Cover for a small mains terminal box that sits in a fan's air stream; 4,000 a year.

At its rim the box is 104.5 x 36.5 mm outside and 101.5 x 33.5 mm inside. Measured from the rim's centre, with x along the box, there are two bosses level with the rim for 2.9 mm tapping screws. One, 6.6 mm across, stands inside at (-48, 14). The other, 6.8 mm across, stands outside the long wall at (41, -20.5).

The lid must locate itself while the screws go in, and wires must not slip out between lid and wall. An impeller passes 6 mm above the rim, and the screw heads are 2.4 mm high. The lid is off only for service, with the supply isolated.

Height decides the thickness: 1.5 mm of lid and 2.4 mm of screw head leave 2.1 mm under the impeller. The lid is a flat ABS V0 moulding, insulating and flame retardant, from a mould that opens straight.

It covers the rim at 104.6 x 36.6 mm. A lip 2 mm deep and 1.2 mm thick drops inside the walls with about 0.25 mm of play. It centres the lid before the screws are in and closes the seam to stray wires. The lip is cut away in an 8 mm square round the inside boss, which it would otherwise hit.

Both screw holes are 3.5 mm. The one at the outside boss lies in a round ear of 3.5 mm radius, which projects beyond the long edge. With the screws at opposite corners, two are enough to hold the whole rim down.

The part in FreeCAD (millimetres):

```python
"""Box lid. The rim's centre lies at (BOX_X, 0, 0), not at the origin; the lip points to -z."""

import FreeCAD as App
import Part
from FreeCAD import Vector

CLEAR = 3.5
BOSS = 6
BOX_X = -17
BOX_L = 104
BOX_W = 36
BOX_H = 26
BOX_WALL = 1.5
LID_SCREWS = ((-65, 14), (24, -20.5))


def rounded_box(length, width, height, radius, z):
    """Box centred on (BOX_X, 0) with its base at z and rounded upright edges."""
    box = Part.makeBox(length, width, height, Vector(BOX_X - length / 2, -width / 2, z))
    upright = [e for e in box.Edges if abs(e.CenterOfMass.z - (z + height / 2)) < 1e-6]
    return box.makeFillet(radius, upright)


# lip
lip_l = BOX_L - 2 * BOX_WALL
lip_w = BOX_W - 2 * BOX_WALL
lip = rounded_box(lip_l, lip_w, 2, 1.5, -2)
lip = lip.cut(rounded_box(lip_l - 2 * 1.2, lip_w - 2 * 1.2, 2, 1.5 - 1.2, -2))

x, y = LID_SCREWS[0]
side = BOSS + 2
lip = lip.cut(Part.makeBox(side, side, BOX_H, Vector(x - side / 2, y - side / 2, -BOX_H / 2)))

plate = rounded_box(BOX_L + 0.6, BOX_W + 0.6, BOX_WALL, 2.8, 0)
ears = [Part.makeCylinder(BOSS / 2 + 0.5, BOX_WALL, Vector(x, y, 0)) for x, y in LID_SCREWS]
holes = [Part.makeCylinder(CLEAR / 2, BOX_WALL, Vector(x, y, 0)) for x, y in LID_SCREWS]
plate = plate.multiFuse(ears).removeSplitter()
for hole in holes:
    plate = plate.cut(hole)

result = plate.fuse(lip).removeSplitter()
Part.show(result)
```
